Two of these uprights stand in each television cabinet, one on either side of the middle, so 4,000 are needed a year. One part should serve both places.

Datum: front edge, half height.

- Room: 294 mm between floor and top; a rail's front face lies 360.5 mm back.
- The top has cam bolts 44 and 316 mm back and 8 mm dowels at 76 and 284. The floor has dowels at 44 and 316 and 4 x 50 screws from below at 76 and 284.
- A front pillar brings cam bolts at heights ±85 and dowels at ±53.
- The rail's two 4 x 50 screws come in at heights ±18.
- Shelves may hang on both sides, on 5 mm pins 8 mm long, 82 and 290 mm back and 2.5 mm up.
- The right-hand one has another panel 33 mm from its left face.
- Load: 450 N from above, and about 30 N a pin.

The load is small: 450 N over an 18 x 360.5 mm edge is 0.07 N/mm². The fittings set the thickness. A 15 mm cam needs a bore 13.5 mm deep, and 18 mm board leaves 4.5 mm behind it. The material is paper-faced MDF, bored flat and then edge-bored in a jig.

All four cam bores are on the right face. On the right-hand divider the left face is only 33 mm from the next panel, too close for a screwdriver. With the cams on the right, the same board works in both places without a mirrored version.

The shelf-pin holes go right through. Pins from both sides share a hole, since two 8 mm pins fit in 18 mm. The bottom and rear edges only have 2.8 mm pilots for the screws, plus dowel holes at the bottom.

The part in CadQuery (millimetres):

```python
"""Divider."""

import cadquery as cq

OVERALL_DEPTH = 400
HEIGHT = 450
BOARD = 18
BASE_H = 120  # floor to the underside of the carcass
PRESS_GAP = 3.5  # behind a shut door, as the push latch asks
DEPTH = OVERALL_DEPTH - BOARD - PRESS_GAP
INSIDE_H = HEIGHT - BASE_H - 2 * BOARD
RAIL_Y = DEPTH - BOARD
PIN_D = 5
PIN_YS = (82, 290)
POCKET_DEPTH = 5
PIN_Z = POCKET_DEPTH - PIN_D / 2
CAM_D = 15
CAM_BORE = 13.5
CAM_SETBACK = 24
DOWEL_HOLE = 8
EDGE_DEPTH = 20
LONG_PILOT = 2.8
LONG_PILOT_DEPTH = 34

# Where the fittings lie along each edge
TOP_CAMS, TOP_DOWELS = (44, 316), (76, 284)
BOTTOM_DOWELS, BOTTOM_SCREWS = (44, 316), (76, 284)
RAIL_SCREWS = (-18, 18)
PILLAR_CAMS, PILLAR_DOWELS = (-85, 85), (-53, 53)

top = cq.Workplane("XY", origin=(0, 0, INSIDE_H / 2))
bottom = cq.Workplane("YX", origin=(0, 0, -INSIDE_H / 2))
pillar_edge = cq.Workplane("XZ")
rail_edge = cq.Workplane("ZX", origin=(0, RAIL_Y, 0))
side = cq.Workplane("YZ", origin=(BOARD / 2, 0, 0))

divider = cq.Workplane("XY").box(BOARD, RAIL_Y, INSIDE_H, centered=(True, False, True))

# Holes in the edges
divider = (
    divider.copyWorkplane(top)
    .pushPoints([(0, y) for y in TOP_CAMS])
    .hole(DOWEL_HOLE, CAM_SETBACK)
    .pushPoints([(0, y) for y in TOP_DOWELS])
    .hole(DOWEL_HOLE, EDGE_DEPTH)
)
divider = (
    divider.copyWorkplane(bottom)
    .pushPoints([(y, 0) for y in BOTTOM_DOWELS])
    .hole(DOWEL_HOLE, EDGE_DEPTH)
    .pushPoints([(y, 0) for y in BOTTOM_SCREWS])
    .hole(LONG_PILOT, LONG_PILOT_DEPTH)
)
divider = (
    divider.copyWorkplane(pillar_edge)
    .pushPoints([(0, z) for z in PILLAR_CAMS])
    .hole(DOWEL_HOLE, CAM_SETBACK)
    .pushPoints([(0, z) for z in PILLAR_DOWELS])
    .hole(DOWEL_HOLE, EDGE_DEPTH)
)
divider = (
    divider.copyWorkplane(rail_edge)
    .pushPoints([(z, 0) for z in RAIL_SCREWS])
    .hole(LONG_PILOT, LONG_PILOT_DEPTH)
)

# The cam bores that meet them, and the shelf pins' holes right through
cam_seats = [(y, INSIDE_H / 2 - CAM_SETBACK) for y in TOP_CAMS]
cam_seats += [(CAM_SETBACK, z) for z in PILLAR_CAMS]
divider = (
    divider.copyWorkplane(side)
    .pushPoints(cam_seats)
    .hole(CAM_D, CAM_BORE)
    .pushPoints([(y, PIN_Z) for y in PIN_YS])
    .hole(PIN_D)
)

result = divider
```
